Two service hatches on a welding positioner's sheet-metal covers have to keep out dust and splashing water (IP54), and are opened now and then to reach the plugs inside.

- Opening in the sheet: 184 × 110 mm, corner radius 8.
- Lid: flat steel plate, 214 × 140 mm, corner radius 8, centred on the opening. The seal must not show beyond it.
- Eight M4 screws go through lid and seal into the sheet, at (±100, ±63), (0, ±63) and (±100, 0) from the centre.
- Screwed down, the lid sits 2 mm off the sheet.
- The sheet is only 1.5 mm thick and bends easily between the screws.
- 400 seals a year.

Thin sheet can't press a hard seal evenly, so the material must be soft. Closed-cell foam yields at low force and lets no water through its body. At 3 mm thick it is squeezed to 2 by the closed lid, a third of its height, which also makes up for some waviness between the screws.

The shape is a flat frame, laser cut in one piece so that no corner has a joint. Outside it matches the lid, inside the opening. That gives a border 15 mm wide all round.

The screws pass through the border in 4.5 mm holes. Each leaves at least 5.75 mm of foam toward the opening and more than 4 toward the outside, so the seal is unbroken on the inner side of every screw. The screws also hold the frame in place while the hatch is closed. Once they are out it is loose. It still needs no glue: to close the hatch, put the screws through the lid, hang the frame on them and fit both together.

The model, in CadQuery:

```python
"""Hatch gasket."""

import cadquery as cq


def corners(x, y):
    return [(x, y), (-x, y), (-x, -y), (x, -y)]


CLEARANCE = {3: 3.4, 4: 4.5, 5: 5.5, 6: 6.6, 8: 9, 10: 11, 12: 13.5, 16: 18, 20: 22}  # ISO 273 medium
FOAM_T = 3

HATCH, HATCH_WINDOW = (214, 140, 8), (184, 110, 8)  # length, width, corner radius
HATCH_BOLTS = [*corners(100, 63), (0, 63), (0, -63), (100, 0), (-100, 0)]  # M4


def pad(length, width, r, t):
    """A plate with rounded corners, standing on XY."""
    return cq.Workplane("XY").rect(length, width).extrude(t).edges("|Z").fillet(r)


t = FOAM_T

result = (
    pad(*HATCH, t)
    .cut(pad(*HATCH_WINDOW, t))
    .cut(cq.Workplane("XY").pushPoints(HATCH_BOLTS).circle(CLEARANCE[4] / 2).extrude(t))
)
```
